The thigh cuff of a leg brace bolts to a flat metal cheek, and something must hold it off. Two per brace, 40 a year.

Datum is the middle of two M5 threads in the cheek, 30 apart, one above the other. The cuff's plastic shell has matching holes. It is 56 high and flat for 12 to either side of the datum, then curves away from the cheek at a radius of 84. On its outside, facing the cheek, are sewn fabric sleeves 2 thick, which begin 14 to either side. On the cheek stand two screw heads, 9.5 across and 2.75 high, 24 ahead of the datum, 24 above and 28 below it.

The thigh pushes or pulls with up to 400 N. Sweat and rain.

Sleeve and screw head need 2 + 2.75 = 4.75 mm between shell and cheek. A 6 mm plate leaves at least 1.25 mm spare, and the shell's curve adds a little more. A thicker one would only push the cuff further into the thigh.

The plate is 22 x 48 mm with 5 mm corners. That keeps it within the shell's 24 mm flat and 3 mm clear of the sleeves, while the plastic gets as much backing as it can use. Under 400 N the pressure is below 1 MPa, so strength doesn't decide the material. I take 6061-T6, cut by laser and tumbled so that no edge cuts into the shell. It is then anodised, because salty sweat held behind the shell and around the screws would pit bare aluminium.

Two 5.5 mm holes let the M5 screws pass from the shell into the cheek.

CAD program (CadQuery, mm):

```python
"""Cuff mount."""

import cadquery as cq

CLEAR = {2.5: 2.9, 3: 3.4, 4: 4.5, 5: 5.5, 6: 6.6, 8: 9}
CUFF_FLAT = 24
CUFF_SCREW_Z = 15
CUFF_MOUNT_T = 6


def side(x):
    """Workplane (y, z) that extrudes outward."""
    return cq.Workplane("YZ").workplane(offset=x)


mount = (
    side(0)
    .rect(CUFF_FLAT - 2, 2 * CUFF_SCREW_Z + 18)
    .extrude(CUFF_MOUNT_T)
    .edges("|X")
    .fillet(5)
)
screws = (
    side(0)
    .pushPoints([(0, -CUFF_SCREW_Z), (0, CUFF_SCREW_Z)])
    .circle(CLEAR[5] / 2)
    .extrude(CUFF_MOUNT_T)
)

result = mount.cut(screws)
```
